The head of a bench drill press ties spindle, feed and drive to the column. Millimetres forward (x) and up (z) from the column's axis and the head's underside.

- Column: 59.5 across, ending at z 91; it carries the head.
- Quill: 39.98 across, x 154.75, z 4 to 138. It drops 60, guided by an M8 screw at z 15.
- Chuck nose: z −202 with the quill down; side play under 0.15.
- Sleeve bearings: 42 across, x 154.75, z 145 to 175.
- Pinion shaft: crosswise, x 126.8, z 38; journals 25 right, 14 left.
- Motor rods: 14.85 across, 52 each side, z 47, sliding 24.
- Idler pivot: upright, 15 across, x 52, 18 left.
- Belt tray: underside z 132, on 3 mm spacers that stand on the head at z 129; M6 screws at x 104, ±23 and x −27, ±28.
- Switch box: front, x 182; M4 screws 15 each side, z 53.
- Earth screws: three M4 in the front, 22 left at z 66, 22 right at z 66 and 79.
- Depth stop and pointer: right; 4 mm pin at x 126.8, z 61.5, and M4 screw at x 166.8, z 38.
- Return spring's cap: left, round the pinion shaft, 52 across; a lug on the head enters one of its 6 mm notches and keeps it from turning.
- Spindle pulley: turns round the bearing boss, 63 across inside at z 181.
- Thrust: 1,000 N upward at the quill.
- Chips, dust; 5,000 a year.

Side play at the chuck is the hardest demand. With the quill down, 70 mm of it is still guided and the chuck's nose is 209 mm below the guide. The bore is honed to 40 mm, which leaves 0.02 mm of play and a shake of 2 × 0.02 × (0.5 + 209 / 70) = 0.14 mm. The limit of 0.15 mm allows 0.0215 mm of play at most, so each quill must be ground to its own bore: an H6 bore may be 0.016 mm over size, and with a 39.98 mm quill the shake would then be 0.25 mm. A second land under the bearing seat lengthens the guide to about 130 mm when the quill is up.

So many bores at odd angles suit an iron casting, made in sand round one core and open underneath. Quill and column are bored in one set-up, which keeps them parallel.

Where the underside is open, thrust bends the box with about 109,000 × 64 / 1,390,000 = 5 MPa, so 4.5 mm walls are ample.

A cross hole at z 94 takes a 6 mm pin that rests on the column's end, so the head can't slide down. Two M8 set screws, 69 mm apart, hold it against the upward thrust.

CAD program (CadQuery, mm):

```python
"""Head, from the column's axis and the head's underside. Forward is -x here, and left is +y."""

import math
import cadquery as cq

PLAY = 0.05  # running fit, added to the column's bore
SEAT_PLAY = 0.01
SAND_DRAFT = 1.2
CAST_R = 3
CAST_STOCK = 2.5
LEAD_IN = 1
PITCH = {3: 0.5, 4: 0.7, 5: 0.8, 6: 1, 8: 1.25, 10: 1.5, 12: 1.75}
TAP_DRILL = {3: 2.5, 4: 3.3, 5: 4.2, 6: 5, 8: 6.8, 10: 8.5, 12: 10.2}
B6004 = (20, 42, 12)
CLIP_42 = dict(groove=44.5, slot=1.85, t=1.75, lug=5.9, b=4.1, hole=2.5, gap=7.1)  # DIN 472
MODULE = 1.5
COLUMN_D, COLUMN_L = 59.5, 656
THROAT = 125
SPINDLE_X = -(THROAT + COLUMN_D / 2)
HEAD_Z = 610
BASE_H = 45
HEAD_FRONT, HEAD_CREASE, HEAD_REAR, HEAD_Y, HEAD_REAR_Y = -182, (-46, -38), 38, 34, 38
HEAD_NOSE, HEAD_BELLY, HEAD_TOP, HEAD_WALL, HEAD_BOSS_D = 7, 24, 129, 4.5, 73
HEAD_SCREW_Z, COLUMN_PIN = (13, 82), (6, 14)  # the head sits on the column's end by a spring pin: diameter, length
BARREL_D, BARREL_TOP, SEAT_FLOOR = 53, 90, 142  # the quill runs in the barrel and in a second land in the roof, under the seat of the sleeve's bearings
HEAD_CROWN, PAD_SEAT_D, ARM_SEAT_D, TRAY_THREAD, BOX_THREAD, STOP_PIN_DEPTH = 2.3, 17, 26, 13, 9, 8.5
TURRET_TOP = 181
SLEEVE_Z = 145
SLEEVE_SPACER = 6
FEED_Z, FEED_BOSS_D, FEED_BOSS_Y, SPRING_BOSS_D, SPRING_BOSS_Y = 38, 58, -46, 54, 40
GUIDE_Z = 15
GUIDE_BOSS_D = 22
GUIDE_BOSS_Y = 37
ROD_Y, ROD_Z, ROD_D, ROD_BOSS_X, ROD_BOSS_Y, ROD_BOSS_H, ROD_LOCK_X = 52, 47, 15, (-2, 30.5), 69, 30, 20
ROD_STEP = (6, 65)  # x and y at which a rod's boss rises to the pad of its wing screw
TRAY_SCREWS = [(x, side * y) for x, y in ((-104, 23), (27, 28)) for side in (-1, 1)]
PIVOT = (-52, 18)
PIVOT_D = 15
PIVOT_L = 36
POINTER_R = 40
EARTH_SCREWS = ((22, 66), (-22, 66), (-22, 79))
QUILL_D = 40
QUILL_FLAT = 18.5
FEED_TEETH, FEED_SHIFT, PINION_W = 14, 0.3, 24
FEED_R = MODULE * FEED_TEETH / 2
FEED_X = SPINDLE_X + QUILL_FLAT - MODULE + FEED_R + FEED_SHIFT * MODULE
JOURNAL_D = 25
TAIL_D = 14
STOP_R = 23.5
STOP_PIN_D = 4
CAP_D = 52
CAP_NOTCH = (6, 3)
CAP_LUG_W = 5  # the head's lug stays as cast and painted, so the notches are wider; the spring holds one flank against it
BOX_SCREWS = ((-15, 53), (15, 53))
SIDES = (-1, 1)
UP = (0, 0, 1)
DOWN = (0, 0, -1)
REAR = (1, 0, 0)
FAR = (0, 1, 0)


def tan(angle):
    return math.tan(math.radians(angle))


def about(middle, size):
    return middle - size / 2, middle + size / 2


def outline(points, plane=cq.Plane.XY(), inset=0):
    """A closed outline, counterclockwise, with its walls moved inwards; a third number rounds that corner."""
    marks = [cq.Vector(p[0], p[1]) for p in points]
    bends = []
    for i, point in enumerate(points):
        ahead = (marks[i] - marks[i - 1]).normalized()
        after = (marks[(i + 1) % len(marks)] - marks[i]).normalized()
        turn, spread = ahead.cross(after).z, 1 + ahead.dot(after)
        inwards = cq.Vector(-ahead.y - after.y, ahead.x + after.x)
        corner = marks[i] + inwards * (inset / spread)
        if len(point) == 3:
            hand = math.copysign(1, turn)
            r = point[2] - hand * inset
            reach = r * abs(turn) / spread
            middle = corner + inwards * (hand * r / spread * (1 - inwards.Length / 2))
            bends.append((corner - ahead * reach, middle, corner + after * reach))
        else:
            bends.append((corner,))
    sketch = cq.Workplane(plane).moveTo(bends[-1][-1].x, bends[-1][-1].y)
    for start, *arc in bends:
        sketch = sketch.lineTo(start.x, start.y)
        if arc:
            sketch = sketch.threePointArc(*arc)
    return sketch.close()


def rounded(us, vs, r):
    return [(us[0], vs[0], r), (us[1], vs[0], r), (us[1], vs[1], r), (us[0], vs[1], r)]


def barrel(d, start, end):
    way = cq.Vector(end) - cq.Vector(start)
    return cq.Workplane(cq.Plane(start, normal=way)).circle(d / 2).extrude(way.Length)


def post(d, zs, at=(0, 0)):
    return barrel(d, (*at, zs[0]), (*at, zs[1]))


def block(xs, ys, zs):
    size = [abs(b - a) for a, b in (xs, ys, zs)]
    return cq.Workplane("XY").box(*size).translate((sum(xs) / 2, sum(ys) / 2, sum(zs) / 2))


def walled(points, sections):
    """A form with straight walls through one outline of x and z, inset by so much at each y."""
    wires = [outline(points, cq.Plane.XZ((0, y, 0)), inset).val() for y, inset in sections]
    return cq.Workplane(obj=cq.Solid.makeLoft(wires, True))


def drafted(points, ys, r=0):
    """A boss or pocket that narrows away from its first y, with its far edge rounded."""
    form = walled(points, [(ys[0], 0), (ys[1], abs(ys[1] - ys[0]) * tan(SAND_DRAFT))])
    if r:
        form = form.faces(">Y" if ys[1] > ys[0] else "<Y").edges().fillet(r)
    return form


def drafted_disc(d, at, ys, angle=SAND_DRAFT):
    """A round boss that narrows away from its first y."""
    h = abs(ys[1] - ys[0])
    way = cq.Vector(0, math.copysign(1, ys[1] - ys[0]), 0)
    return cq.Workplane(obj=cq.Solid.makeCone(d / 2, d / 2 - h * tan(angle), h, cq.Vector(at[0], ys[0], at[1]), way))


def parted(points, half, r=0):
    """A form that is drawn from its mould to both sides of y = 0."""
    inset = half * tan(SAND_DRAFT)
    form = walled(points, [(-half, inset), (0, 0), (half, inset)])
    if r:
        form = form.faces("|Y").edges().fillet(r)
    return form


def cast_ends(form, zs, end, r):
    """Trims a form to two faces that fall away from the parting on y = 0, and rounds the edges of one end."""
    reach, fall = 500, 50 * tan(SAND_DRAFT)
    slab = (
        cq.Workplane("YZ")
        .polyline([(-50, zs[0] + fall), (50, zs[0] - fall), (50, zs[1] + fall), (-50, zs[1] - fall)])
        .close()
        .extrude(reach, both=True)
    )
    return form.intersect(slab).faces(end).edges().fillet(r)


def mirrored(form):
    """The half at negative y, on both sides."""
    return form.cut(block((-500, 500), (0, 500), (-500, 500))).mirror("XZ", union=True)


def sunk(points, mouth, way):
    """A round form (radius, depth) to cut from a mouth."""
    form = cq.Workplane("XZ").polyline(points).close().revolve(360, (0, 0), (0, 1))
    return cq.Workplane(obj=form.val().moved(cq.Location(cq.Plane(mouth, normal=way))))


def lead_in(d, mouth, way):
    return sunk([(0, -1), (d / 2 + LEAD_IN + 1, -1), (d / 2 - 1, LEAD_IN + 1), (0, LEAD_IN + 1)], mouth, way)


def corners(form):
    """The sharp edges."""
    body = form.val()

    def is_sharp(edge):
        faces = edge.ancestors(body, "Face").Faces()
        middle = edge.positionAt(0.5)
        return faces[0].normalAt(middle).cross(faces[-1].normalAt(middle)).Length > 0.25

    return form.edges().filter(is_sharp)


def drilled(d, mouth, way, depth):
    """A blind hole that ends in the drill's point."""
    return sunk([(0, 0), (d / 2, 0), (d / 2, depth), (0, depth + d / 2 * tan(31))], mouth, way)


def tapped(d, mouth, way, depth):
    """A blind thread, with its core hole two pitches deeper."""
    core, floor = TAP_DRILL[d] / 2, depth + 2 * PITCH[d]
    return sunk([(0, 0), (d / 2, 0), (d / 2, depth), (core, depth), (core, floor), (0, floor + core * tan(31))], mouth, way)


COLUMN_PIN_Z = BASE_H + COLUMN_L - HEAD_Z + COLUMN_PIN[0] / 2
SLEEVE_TOP = SLEEVE_Z + 2 * B6004[2] + SLEEVE_SPACER


def head_outside():
    """As cast, parted through column and spindle."""
    front, top, nose, rear = HEAD_FRONT - CAST_STOCK - 0.5, HEAD_TOP + HEAD_CROWN, HEAD_NOSE - CAST_STOCK - 0.5, HEAD_REAR + 5
    root, feed = HEAD_Y - 1, (FEED_X, FEED_Z)

    head = outline(
        [(front - 5, -HEAD_Y), (HEAD_CREASE[0], -HEAD_Y, 6), (HEAD_CREASE[1], -HEAD_REAR_Y, 6), (HEAD_REAR - 1, -HEAD_REAR_Y, CAST_R), (HEAD_REAR, 5), (front - 5, 5)],
        cq.Plane.XY((0, 0, -10)),
    ).extrude(top + 15)
    head = mirrored(cast_ends(head, (-5, top), ">Z", 1.5))

    inset = rear * tan(SAND_DRAFT)
    underside = walled(
        [(front, nose), (FEED_X + 13, nose), (FEED_X + 33, HEAD_BELLY, 8), (rear, HEAD_BELLY), (rear, top + 5), (front, top + 5)],
        [(-rear, inset), (rear, -inset)],
    )
    column_boss = cast_ends(post(HEAD_BOSS_D, (-5, HEAD_BELLY + 5)), (0, top), "<Z", 2)
    reach = HEAD_BOSS_D / 2
    underside = (
        underside.union(column_boss)
        .edges(cq.selectors.BoxSelector((-reach, -reach, HEAD_BELLY - 4), (reach, reach, HEAD_BELLY + 4)))
        .fillet(CAST_R)
    )
    head = head.intersect(mirrored(underside))

    head = head.union(drafted_disc(FEED_BOSS_D + 0.5, feed, (-root, FEED_BOSS_Y - CAST_STOCK)))
    head = head.edges(cq.selectors.NearestToPointSelector((FEED_X, -HEAD_Y, FEED_Z))).fillet(CAST_R)
    head = head.union(drafted_disc(SPRING_BOSS_D, feed, (root, SPRING_BOSS_Y)))
    head = head.edges(cq.selectors.NearestToPointSelector((FEED_X, HEAD_Y, FEED_Z))).fillet(CAST_R)

    rod_boss_z = about(ROD_Z, ROD_BOSS_H)
    for side in SIDES:
        head = head.union(drafted(rounded(ROD_BOSS_X, rod_boss_z, 5), (side * root, side * ROD_BOSS_Y), 2))
        foot = cq.selectors.BoxSelector(
            (ROD_BOSS_X[0], side * (HEAD_REAR_Y - 1), rod_boss_z[0]),
            (ROD_BOSS_X[1], side * (HEAD_REAR_Y + 1), rod_boss_z[1]),
        )
        head = head.edges(foot).fillet(CAST_R)
    (x, y), ahead, rise = ROD_STEP, ROD_BOSS_X[0] - 1, ROD_BOSS_Y + 1 - ROD_STEP[1]
    step = outline([(ahead, y), (x, y, CAST_R), (x + rise, y + rise), (ahead, y + rise)]).extrude(HEAD_TOP)
    head = head.cut(step).cut(step.mirror("XZ"))

    head = head.union(drafted(rounded(about(FEED_X, CAP_LUG_W), about(FEED_Z + CAP_D / 2, 7), 1), (root, SPRING_BOSS_Y + CAP_NOTCH[1] - 0.2)))  # lug for the cap's notches
    head = head.union(drafted_disc(GUIDE_BOSS_D, (SPINDLE_X, GUIDE_Z), (root, GUIDE_BOSS_Y), 45))

    # bearing boss inside the spindle pulley
    head = head.union(post(BARREL_D, (HEAD_TOP, TURRET_TOP), (SPINDLE_X, 0)))
    return head.edges(cq.selectors.BoxSelector((SPINDLE_X - 5, -30, HEAD_TOP), (SPINDLE_X + 5, 30, HEAD_TOP + 10))).fillet(CAST_R)


HEAD_OPENING = (FEED_X + 38, HEAD_CREASE[0])


def head_core():
    """The room inside, open underneath."""
    inner_y, roof, floor, r = HEAD_Y - HEAD_WALL, HEAD_TOP + HEAD_CROWN - HEAD_WALL, HEAD_BELLY + 6, CAST_R + 1
    sleeve, front, rear, waist, pinion = -HEAD_BOSS_D / 2, HEAD_FRONT + 6, HEAD_REAR - 6, HEAD_SCREW_Z[1] - 9, JOURNAL_D / 2 + 5.5
    (left, right), barrel_back = HEAD_OPENING, SPINDLE_X + BARREL_D / 2
    core = parted([(left, 0, r), (right, 0, r), (right, floor, r), (rear, floor, r), (rear, waist, r), (sleeve, waist, r), (sleeve, roof, r), (barrel_back, roof, r),
                   (barrel_back, roof - 10, r), (front, roof - 10, r), (front, BARREL_TOP, r), (barrel_back, BARREL_TOP, r), (barrel_back, FEED_Z + pinion, r),
                   (FEED_X + pinion, FEED_Z + pinion, 15), (FEED_X + pinion, floor, r), (left, floor, r)], inner_y)
    boss = PIVOT_D / 2 + 5.5
    core = core.cut(drafted(rounded((PIVOT[0] - boss, 0), (HEAD_TOP - PIVOT_L, TURRET_TOP), r), (HEAD_Y, PIVOT[1] - boss), CAST_R))
    for x, y in TRAY_SCREWS[:2]:
        side = math.copysign(1, y)
        core = core.cut(drafted(rounded(about(x, PAD_SEAT_D), (HEAD_TOP - TRAY_THREAD + 3, TURRET_TOP), r), (side * HEAD_Y, y - side * PAD_SEAT_D / 2), CAST_R))
    core = corners(core).fillet(CAST_R)
    return core.union(parted(rounded((sleeve + 4, rear - 4), (floor + 1, waist - 1), r + 1), HEAD_REAR_Y - HEAD_WALL, CAST_R))


CIRCLIP_GROOVES = (SLEEVE_Z - CLIP_42["slot"], SLEEVE_TOP)
PINION_FLOOR = PINION_W / 2 + 0.2

spindle, across, height = (SPINDLE_X, 0), about(0, 2 * ROD_BOSS_Y), (-1, TURRET_TOP + 1)
head = (
    head_outside()
    .cut(head_core())
    .cut(block((2 * HEAD_FRONT, HEAD_FRONT), across, height))
    .cut(block((HEAD_FRONT, HEAD_OPENING[0]), across, (0, HEAD_NOSE)))
    .cut(block((HEAD_FRONT, HEAD_OPENING[0]), (-ROD_BOSS_Y, FEED_BOSS_Y), height))
    .cut(post(COLUMN_D + PLAY, height))
    .cut(post(QUILL_D, height, spindle))
    .cut(post(B6004[1] + SEAT_PLAY, (SEAT_FLOOR, height[1]), spindle))
)
for z in CIRCLIP_GROOVES:
    head = head.cut(post(CLIP_42["groove"], (z, z + CLIP_42["slot"]), spindle))
head = head.cut(barrel(JOURNAL_D, (FEED_X, FEED_BOSS_Y, FEED_Z), (FEED_X, PINION_FLOOR, FEED_Z)))
head = head.cut(barrel(TAIL_D, (FEED_X, 0, FEED_Z), (FEED_X, SPRING_BOSS_Y, FEED_Z)))
for d, mouth, way in ((COLUMN_D, (0, 0, 0.5), UP), (B6004[1], (*spindle, TURRET_TOP), DOWN), (JOURNAL_D, (FEED_X, FEED_BOSS_Y, FEED_Z), FAR)):
    head = head.cut(lead_in(d, mouth, way))
head = head.cut(drilled(STOP_PIN_D, (FEED_X, FEED_BOSS_Y, FEED_Z + STOP_R), FAR, STOP_PIN_DEPTH))
head = head.cut(barrel(8, (SPINDLE_X, 0, GUIDE_Z), (SPINDLE_X, GUIDE_BOSS_Y, GUIDE_Z)))
head = head.cut(tapped(4, (FEED_X - POINTER_R, -HEAD_Y, FEED_Z), FAR, BOX_THREAD))
for z in HEAD_SCREW_Z:
    head = head.cut(barrel(8, (0, 0, z), (0, -HEAD_REAR_Y, z)))
head = head.cut(barrel(COLUMN_PIN[0], (0, 0, COLUMN_PIN_Z), (0, -HEAD_REAR_Y, COLUMN_PIN_Z)))
for side in SIDES:
    head = head.cut(barrel(ROD_D, *[(x, side * ROD_Y, ROD_Z) for x in ROD_BOSS_X]))
    head = head.cut(barrel(8, (ROD_LOCK_X, side * ROD_Y, ROD_Z), (ROD_LOCK_X, side * ROD_BOSS_Y, ROD_Z)))
head = head.cut(post(PIVOT_D, (HEAD_TOP - PIVOT_L, HEAD_TOP), PIVOT))
head = head.cut(post(ARM_SEAT_D, (HEAD_TOP, TURRET_TOP), PIVOT))
for place in TRAY_SCREWS:
    head = head.cut(post(PAD_SEAT_D, (HEAD_TOP, TURRET_TOP), place))
    head = head.cut(tapped(6, (*place, HEAD_TOP), DOWN, TRAY_THREAD))
for y, z in (*BOX_SCREWS, *EARTH_SCREWS):
    head = head.cut(tapped(4, (HEAD_FRONT, y, z), REAR, BOX_THREAD))

result = head
```
